- Datum: ground below the drone's centre; x right, y to the nose, z up.
- This is the middle of the body, between belly cover and canopy. It carries the electronics and front arms.
- Belly cover: 32 wide, top at z 24, six tabs 1.02 x 5 at x ±15.34, y −47.6, −15.3, 12. Its 1.7 mm screws come up at the rear hinges and (0, 64).
- Main board: 28 x 74, underside z 29, 1.4 mm screws at x ±11, y −7.5 and 46. Leads pass beneath. Foam under the canopy presses on its barometer at (10, 16). A battery header hangs from it at x 8, its front face at y 29.7; the battery pushes it forward.
- Front arms: 7.2 bores at (±26.5, 42.5), z 35 to 42.4; open 30° ahead of sideways, fold 110° back; detent bump at radius 7.2; lift 0.69 N, 86 mm out.
- Rear arms: hinges at (±26.5, −42.5), tops z 20.9; plugs 12.5 x 3.8 come up to the board.
- Canopy: meets at z 42.45; 1.7 mm screws at the front hinges, (±20.6, −20) and (±22, 67).
- Camera: 19 wide, reaches 7.5 above and behind its axis and 10.7 ahead; tilts 90° down on 5 mm pegs, axis y 79, z 24, ends x ±11.8, with a 1 mm O-ring on each. The belly cover closes the pegs' seats from below.
- 100,000 a year.

Almost everything in the body bolts to this piece, so I make it one ABS moulding with a 1.1 mm deck and upright walls. The parting line steps from the deck at the tail to the arm shelves at the bow.

The front arms rest over shelves at z 34.8, 0.2 mm below them, with gussets underneath. Hollow 7 mm posts serve as hinges and let the canopy's screws pass. At the rear, rings in the shell's ears hold the arm roots down at z 20.95.

The board stands on bosses 3.9 mm above the deck, which leaves room for leads. Windows of 13.8 x 6.4 mm pass the rear arms' plugs. The header's window ends 0.05 mm in front of the header, so the deck takes over the push of the battery once the header has moved that far, and spares the solder joints.

CAD program (CadQuery, mm):

```python
"""Lower shell."""

import math
import cadquery as cq

HINGE_X, HINGE_Y = 26.5, 42.5
ARM_ANGLE = 30
REAR_Z, FRONT_Z = 13.5, 35  # undersides of the arms, which cross when folded
FRONT_FOLD = 110
WALL = 1.1  # body shells and battery case
DRAFT = 0.012  # 0.7 degrees
BIG = (1.7, 6)
BIG_PILOT, BIG_CLEAR, BIG_SINK = 1.3, 1.9, 3.7
SMALL_PILOT = 1.1
SMALL_BOSS = 3.2
ROOT_W, ARM_TAPER = 11.2, 0.051
ROOT_FLANK = 3.3
ARM_H = 7.4
POST_D = 7
HINGE_H = 9.6
POST_H = 6
POST_SEAT = 3
SPIGOT_D = 3.8
UNDER, OVER = 0.2, 0.05  # end play of the root, which its detent holds up against the collar
BUMP_AT, BUMP_LEAN, NOTCH_TIP, NOTCH_H = 7.2, 0.78, 1.4, 1.05
DECK_Z = 24
LUG_T = 1.8
LUG_R = 9.8
TAB_X, TAB_YS, TAB = 15.34, (-47.6, -15.3, 12), (1.02, 5)  # the belly's walls stand in slots of the deck
SHELF_Z, RIM_Z = FRONT_Z - UNDER, FRONT_Z + ARM_H + OVER
EAR_Z = REAR_Z + ARM_H + OVER
TAIL_Y, BELLY_W = -55, 16
TAIL = [(17.4, TAIL_Y), (18, -42), (23.4, -36.3)]
WAIST_END, SHOULDER = (26.2, 17), [(35.6, 27), (35.4, 35)]
NOSE = [(31.7, 72.5), (27.6, 78.6), (19.3, 86), (9, 87.9)]
CHIN = [(16.5, 54), (17.5, 57), (21, 62), (21, 73), (19, 78.5), (16, 83.5), (9, 84.5)]
EAR = [(BELLY_W + 0.15, TAIL_Y - 0.1), (30.5, -52.7, 3), (34.3, -34.3, 2.6), (23.9, -27.6), (BELLY_W + 0.15, -27.6)]
SHELL_SCREWS, BELLY_SCREW = [(20.6, -20), (22, 67)], (0, 64)
CAMERA_Y = 79
CAMERA_W = 19
CAMERA_R = 7.5
PEG_D = 5
RING_GAP = 0.8
BAY_W, BAY_R = CAMERA_W / 2 + RING_GAP, CAMERA_R + 0.15
PACK_FRONT = 25.5
INLET_X = 8
INLET_BLADE = (0.6, 5, 4)
HEADER = (9.6, 4, 12)
HEADER_Y = PACK_FRONT + 0.2 + HEADER[1] / 2
BOARD_Z = 29
BOARD_SCREWS = [(x, y) for x in (-11, 11) for y in (-7.5, 46)]
BAROMETER = (10, 16)
REAR_WIRE_HOLE = (19.6, -32.6)
ARM_SOCKET = (12.5, 3.8, 6)


def polar(radius, angle, about=(0, 0)):
    return about[0] + radius * math.cos(math.radians(angle)), about[1] + radius * math.sin(math.radians(angle))


def both(half):
    """The whole outline from its right half, which runs from tail to nose."""
    return [*half, *((-p[0], *p[1:]) for p in reversed(half))]


def sides(values, nose, tail):
    """A value for each edge of a whole outline, from those of its right half."""
    return [*values, nose, *reversed(values), tail]


def inset(corners, by):
    """An anticlockwise outline (x, y, radius) moved inward, by one amount or by one for each edge."""
    count = len(corners)
    by = by if isinstance(by, list) else [by] * count
    moved = []
    for i, corner in enumerate(corners):
        before, here, after = (cq.Vector(*corners[(i + k) % count][:2]) for k in (-1, 0, 1))
        a, b = (here - before).normalized(), (after - here).normalized()
        turn = a.cross(b).z
        point = here + (b * by[i - 1] - a * by[i]) * (1 / turn)
        radius = [max(corner[2] - math.copysign(1, turn) * min(by[i - 1], by[i]), 0.3)] if len(corner) > 2 else []
        moved.append((point.x, point.y, *radius))
    return moved


def outline(corners):
    """The face within corners (x, y) or (x, y, radius)."""
    runs = []
    for i, corner in enumerate(corners):
        before, here, after = (cq.Vector(*corners[(i + k) % len(corners)][:2]) for k in (-1, 0, 1))
        a, b = (here - before).normalized(), (after - here).normalized()
        reach = corner[2] * math.tan(a.getAngle(b) / 2) if len(corner) > 2 else 0
        runs.append((here - a * reach, a, here + b * reach))
    edges = []
    for (start, way, end), (following, _, _) in zip(runs, runs[1:] + runs[:1]):
        if (end - start).Length > 1e-6:
            edges.append(cq.Edge.makeTangentArc(start, way, end))
        if (following - end).Length > 1e-6:
            edges.append(cq.Edge.makeLine(end, following))
    return cq.Face.makeFromWires(cq.Wire.assembleEdges(edges))


def oblong(x, y, width, length, radius=None):
    return [(x + i * width / 2, y + j * length / 2, *([radius] if radius else [])) for i, j in ((-1, -1), (1, -1), (1, 1), (-1, 1))]


def lofted(*levels):
    """A solid with straight flanks through (height, corners) levels."""
    faces = [outline(corners).moved(cq.Location(cq.Vector(0, 0, z))) for z, corners in levels]
    return cq.Solid.makeLoft([f.outerWire() for f in faces], True)


def stack(corners, *levels):
    """One outline at several (height, inset) levels."""
    return lofted(*((z, inset(corners, by)) for z, by in levels))


def drafted(corners, root, tip):
    """A pad, rib or pocket that narrows from the height of its root to that of its tip."""
    return stack(corners, (root, 0), (tip, DRAFT * abs(tip - root)))


def rib(a, b, root, tip, thickness):
    """A rib from a to b, that thick at its tip."""
    a, b = cq.Vector(*a), cq.Vector(*b)
    across = (b - a).normalized().cross(cq.Vector(0, 0, 1)) * (thickness / 2 + DRAFT * abs(tip - root))
    return drafted([(p.x, p.y) for p in (a + across, b + across, b - across, a - across)], root, tip)


def gusset(y, wall, tip, top, foot):
    """A triangular rib under a lug, from the wall at that x out to its tip."""
    slope = cq.Plane(origin=(wall, y, foot), xDir=(0, 1, 0), normal=(foot - top, 0, tip - wall))
    below = cq.Workplane(slope).rect(100, 100).extrude(-50)
    return rib((wall, y), (tip + 2, y), top + 0.1, foot - 0.5, WALL).cut(below.val())


def pin(at, diameter, tip, root, draft=DRAFT):
    """A round boss or cored hole with that diameter at its tip, which widens toward its root."""
    start, way, length = cq.Vector(*at, tip), cq.Vector(0, 0, root - tip), abs(root - tip)
    if draft:
        return cq.Solid.makeCone(diameter / 2, diameter / 2 + draft * length, length, start, way)
    return cq.Solid.makeCylinder(diameter / 2, length, start, way)


def bore(at, diameter, z0, z1):
    return pin(at, diameter, z0, z1, 0)


def group(shapes):
    return cq.Workplane().newObject(list(shapes))


def pair(*shapes):
    """The shapes of the right-hand side and their mirror images."""
    return group([half for shape in shapes for half in (shape, shape.mirror("YZ"))])


def arm_width(s):
    return ROOT_W - ARM_TAPER * s


def arm_edge(hinge_y, direction, s, side, gap=0.08):
    """A point beside the edge of a right-hand arm that points in that direction."""
    return polar(side * (arm_width(s) + gap), direction + 90, polar(s, direction, (HINGE_X, hinge_y)))


def post(at, root, base, diameter, height):
    """A screw post that takes the spigot of the shell above; base is the height of the arm that it would carry."""
    tip = diameter - 2 * DRAFT * height
    return pin(at, tip, base + height - 0.4, root).fuse(pin(at, tip - 0.5, base + height, base + height - 0.4, 0.625))


def post_holes(at, below, base, height):
    seat = base + POST_SEAT
    return [pin(at, BIG_SINK, seat, below), bore(at, BIG_CLEAR, seat, seat + WALL), pin(at, SPIGOT_D + 0.25, seat + WALL, base + height)]


def spigot(at, base, root):
    tip = base + POST_SEAT + WALL
    return pin(at, SPIGOT_D, tip + 0.3, root).fuse(pin(at, SPIGOT_D - 0.6, tip, tip + 0.3, 1))


def spigot_pilot(at, base):
    return pin(at, BIG_PILOT - 0.08, base + POST_SEAT + BIG[1] + 0.55, base + POST_SEAT + WALL)


def collar(at, base, root):
    """The ring that holds the top of a hinge post, and keeps the arm's root down on it."""
    z = base + ARM_H + OVER
    return pin(at, POST_D + 2 * WALL, z, root).cut(pin(at, POST_D - 2 * DRAFT * (root - z), root, z))


def detent_notches(hinge_y, direction, fold, floor):
    return [pin(polar(BUMP_AT, a, (HINGE_X, hinge_y)), NOTCH_TIP, floor - NOTCH_H, floor + 0.1, BUMP_LEAN) for a in (direction, direction + fold)]


NECK_X = HINGE_X - LUG_R - 0.6
NECK = [arm_edge(HINGE_Y, ARM_ANGLE - FRONT_FOLD, 44.5, -1), arm_edge(HINGE_Y, ARM_ANGLE - FRONT_FOLD, ROOT_FLANK, -1), (NECK_X, HINGE_Y + 4.5), (NECK_X + 4.1, HINGE_Y + 9.7),
        arm_edge(HINGE_Y, ARM_ANGLE, ROOT_FLANK, 1), arm_edge(HINGE_Y, ARM_ANGLE, 14, 1)]  # the stops of the front arms
HULL = both([*TAIL, *NECK, *NOSE])


def camera_bay(wall=0.0):
    """The pocket in the nose in which the camera tilts; it widens downward from its roof."""
    plan = oblong(0, CAMERA_Y - BAY_R + 15, 2 * BAY_W, 30)
    return stack(plan, (DECK_Z - 1, -wall - DRAFT), (DECK_Z + BAY_R + wall, -wall + DRAFT * (BAY_R + wall)))


def peg_seat(length):
    return cq.Solid.makeCylinder(PEG_D / 2 + 0.1, 2 * length, cq.Vector(-length, CAMERA_Y, DECK_Z), cq.Vector(1, 0, 0))


def deck_outline():
    """The waist leans in from the deck, and the bow flares up from it to the shelves."""
    lean = DRAFT * (SHELF_Z - DECK_Z)
    return both([*inset(HULL, sides([-lean] * len(TAIL) + [lean] * (2 + len(CHIN)), lean, -lean))[:len(TAIL) + 3], *CHIN])


def hull_body(wall=0.0):
    """The outside of the lower shell, or what lies that far inside it."""
    deck, rear, neck, flares = deck_outline(), len(TAIL), 2, len(CHIN)
    if not wall:
        return lofted((DECK_Z, deck), (SHELF_Z, HULL), (RIM_Z, inset(HULL, DRAFT * (RIM_Z - SHELF_Z))))
    k = wall / WALL
    floor = inset(deck, sides([1.5 * k] * rear + [1.45 * k] * (neck + 1) + [0.9 * k] * (flares - 1), 0.9 * k, 1.5 * k))
    walls = sides([1.22 * k] * (rear + 1) + [1.42 * k] * (len(NECK) - 2) + [1.22 * k] * len(NOSE), 1.22 * k, 1.22 * k)  # thicker round the front hinges
    return lofted((DECK_Z + wall, floor), (SHELF_Z + wall / 2, inset(HULL, walls)), (RIM_Z + 0.1, inset(HULL, [w - 0.09 for w in walls])))


def ear_room():
    return stack(EAR, (EAR_Z, [WALL] * 4 + [-0.1]), (DECK_Z, [WALL + 0.25] * 4 + [-0.1]))


def deck_windows():
    """Ways through the deck for the battery header, plugs and air, and the slots for the belly's tabs. The first window's front edge backs the header."""
    windows = [oblong(INLET_X, HEADER_Y - INLET_BLADE[1] / 2 - 0.15, HEADER[0] + 0.4, HEADER[1] + INLET_BLADE[1] + 0.4)]
    windows += [oblong(side * (REAR_WIRE_HOLE[0] - 4.6), REAR_WIRE_HOLE[1], ARM_SOCKET[0] + 1.3, 6.4, 1) for side in (1, -1)]
    windows += [oblong(side * TAB_X, y, TAB[0] + 0.3, TAB[1] + 0.6) for side in (1, -1) for y in TAB_YS]
    windows += [oblong(*window, 3) for window in ((0, -45, 24, 12), (0, -19, 23, 15), (0, 3.5, 23, 15), (-5.5, 24, 12, 12), (0, 37, 23, 8), (0, 52, 16, 17))]
    return [stack(w, (DECK_Z, 0), (DECK_Z + WALL + 0.5, 0)) for w in windows]


def make_lower_shell():
    floor, front, rear = DECK_Z + WALL, (HINGE_X, HINGE_Y), (HINGE_X, -HINGE_Y)
    shelf = [(NECK_X - 0.6, 38), (20.3, WAIST_END[1]), (*WAIST_END, 1), (*SHOULDER[0], 2.6), SHOULDER[1], NECK[-1], (NECK_X + 4, 58), (NECK_X - 0.6, 48)]
    posts = [(side * x, y) for x, y in SHELL_SCREWS for side in (1, -1)]
    shell = (
        cq.Workplane(obj=hull_body())
        .union(pair(stack(shelf, (SHELF_Z - LUG_T, 0.6), (SHELF_Z - 1, 0.05), (SHELF_Z, 0.05))))
        .union(pair(pin(front, 2 * LUG_R, SHELF_Z - LUG_T, SHELF_Z)))
        .union(pair(*(gusset(y, NECK_X - 0.8, HINGE_X + 7, SHELF_Z - LUG_T, DECK_Z + 2) for y in (HINGE_Y - 4, HINGE_Y + 4))))
        .union(pair(stack(EAR, (EAR_Z, [0.04] * 4 + [0]), (DECK_Z, 0), (floor - 0.7, 0), (floor, [0.7] * 3 + [0, 0]))))
        .cut(pair(ear_room()))
        .cut(group([hull_body(WALL).cut(camera_bay(WALL))]))
        .cut(group([camera_bay()]))
    )
    # hinges
    shell = (
        shell.union(pair(post(front, SHELF_Z - 0.5, FRONT_Z, POST_D, HINGE_H)))
        .union(pair(spigot(rear, REAR_Z, DECK_Z + 0.1), collar(rear, REAR_Z, DECK_Z + 0.1)))
        .cut(pair(*post_holes(front, SHELF_Z - LUG_T, FRONT_Z, HINGE_H)))
        .cut(pair(spigot_pilot(rear, REAR_Z)))
        .cut(pair(*detent_notches(HINGE_Y, ARM_ANGLE, -FRONT_FOLD, SHELF_Z)))
    )
    # screw posts and bosses
    within = hull_body(WALL / 2)
    x, y = SHELL_SCREWS[0]
    shell = (
        shell.union(group(post(at, DECK_Z, FRONT_Z, 6.2, POST_H).intersect(within) for at in posts))
        .union(pair(rib((x + 2, y), (x + 3.1, y), floor - 0.1, FRONT_Z + POST_H - 0.6, 3.6)))
        .cut(group(hole for at in posts for hole in post_holes(at, DECK_Z, FRONT_Z, POST_H)))
        .union(group(pin(at, SMALL_BOSS, BOARD_Z, floor - 0.1) for at in BOARD_SCREWS))
        .union(group(rib((x, BAROMETER[1]), (x + 3, BAROMETER[1]), floor - 0.1, BOARD_Z, 1.3) for x in (-13.5, 10.5)))
        .cut(group(bore(at, SMALL_PILOT, BOARD_Z - 3.7, BOARD_Z) for at in BOARD_SCREWS))
        .union(group([pin(BELLY_SCREW, SPIGOT_D, DECK_Z + 4.6, floor - 0.1)]))
        .union(group([spigot(BELLY_SCREW, DECK_Z - POST_H, DECK_Z + 0.1)]))
        .cut(group([spigot_pilot(BELLY_SCREW, DECK_Z - POST_H)]))
        .cut(group([*deck_windows(), peg_seat(BELLY_W - 1.2)]))
    )
    return shell


result = make_lower_shell()
```
